- Closes the underside of the controller bay in a robot cabinet.
- Datum: x forward from the arm's axis, y from the centre plane, z up from the floor.
- It lies under the frame at z = 112. The opening runs from x = 115 to 510 and y = −218 to 218.
- The frame members round the opening are 50 mm wide at front and back and 80 mm at the sides.
- M5 threads face down at (90, ±170) and (535, ±170).
- Two foot plates hang 12.7 mm below the frame, over x = 469 to 569 and |y| = 214 to 302.
- Pallet jack forks lift at z = 91; nothing here may hang that low.
- It carries only its own weight. Coolant may splash up from the floor. The controller above is IP54.
- One per cabinet, 300 a year.

With no load to carry, this can be a flat sheet. I use 1.9 mm DC01, laser-cut and powder-coated against splashes. It needs no bends, because the frame keeps it flat.

It measures 480 x 470 mm, from x = 70 to 550, so it laps 45 mm under the rear member, 40 mm under the front one and 17 mm under each side. The foot plates would hold its front corners off the frame, so I notch both corners with 6 mm of clearance. The side lap is lost there, and a slit of 47 x 6 mm stays open into the bay beside each foot plate.

Four 6 mm holes take M5 button screws. Their low heads end about 107 mm above the floor, 16 mm over the forks. Six slots of 50 x 4 mm run front to back in the front half, in three pairs. Some coolant can splash up through slots and slits; the controller, being IP54, stands splashes.

The part in FreeCAD (millimetres):

```python
"""Floor plate. x and y are as in the brief; z = 0 is the plate's underside, 110.1 mm above the floor."""

import FreeCAD as App
import Part
from FreeCAD import Vector

SHEET = 1.9
TUBE = 50
FRONT_X = 560
CROSS_X = 90
PAD = dict(y=258, width=88, front=100)
BRACKET = dict(xs=(-87, 519))
FLOOR_PLATE = dict(back=70, width=470, screws=170, slot=(50, 4), slot_x=420, slots=(-85, 138, 180), slot_pitch=10)


def slot_cutter(x, y, length, width):
    """A slot along x, centred on (x, y), that reaches 1 mm past both sides of the sheet."""
    r = width / 2
    a, b = x - length / 2 + r, x + length / 2 - r
    edges = [
        Part.LineSegment(Vector(a, y - r, -1), Vector(b, y - r, -1)).toShape(),
        Part.Arc(Vector(b, y - r, -1), Vector(b + r, y, -1), Vector(b, y + r, -1)).toShape(),
        Part.LineSegment(Vector(b, y + r, -1), Vector(a, y + r, -1)).toShape(),
        Part.Arc(Vector(a, y + r, -1), Vector(a - r, y, -1), Vector(a, y - r, -1)).toShape(),
    ]
    return Part.Face(Part.Wire(edges)).extrude(Vector(0, 0, SHEET + 2))


def floor_spots():
    return [(x, k * FLOOR_PLATE["screws"]) for x in (CROSS_X, FRONT_X - TUBE / 2) for k in (-1, 1)]


p, front = FLOOR_PLATE, FRONT_X - 10
plate = Part.makeBox(front - p["back"], p["width"], SHEET, Vector(p["back"], -p["width"] / 2, 0))
plate = plate.makeFillet(5, [e for e in plate.Edges if e.BoundBox.ZLength > SHEET / 2])

cutters = []
length, width = PAD["front"] + 12, PAD["width"] + 12
for side in (-1, 1):
    corner = Vector(BRACKET["xs"][1] - length / 2, side * PAD["y"] - width / 2, -1)
    cutters.append(Part.makeBox(length, width, SHEET + 2, corner))
for y in p["slots"]:
    for k in (-1, 1):
        cutters.append(slot_cutter(p["slot_x"], y + k * p["slot_pitch"] / 2, *p["slot"]))
for x, y in floor_spots():
    cutters.append(Part.makeCylinder(6 / 2, SHEET + 2, Vector(x, y, -1)))

result = plate.cut(cutters).removeSplitter()
Part.show(result)
```
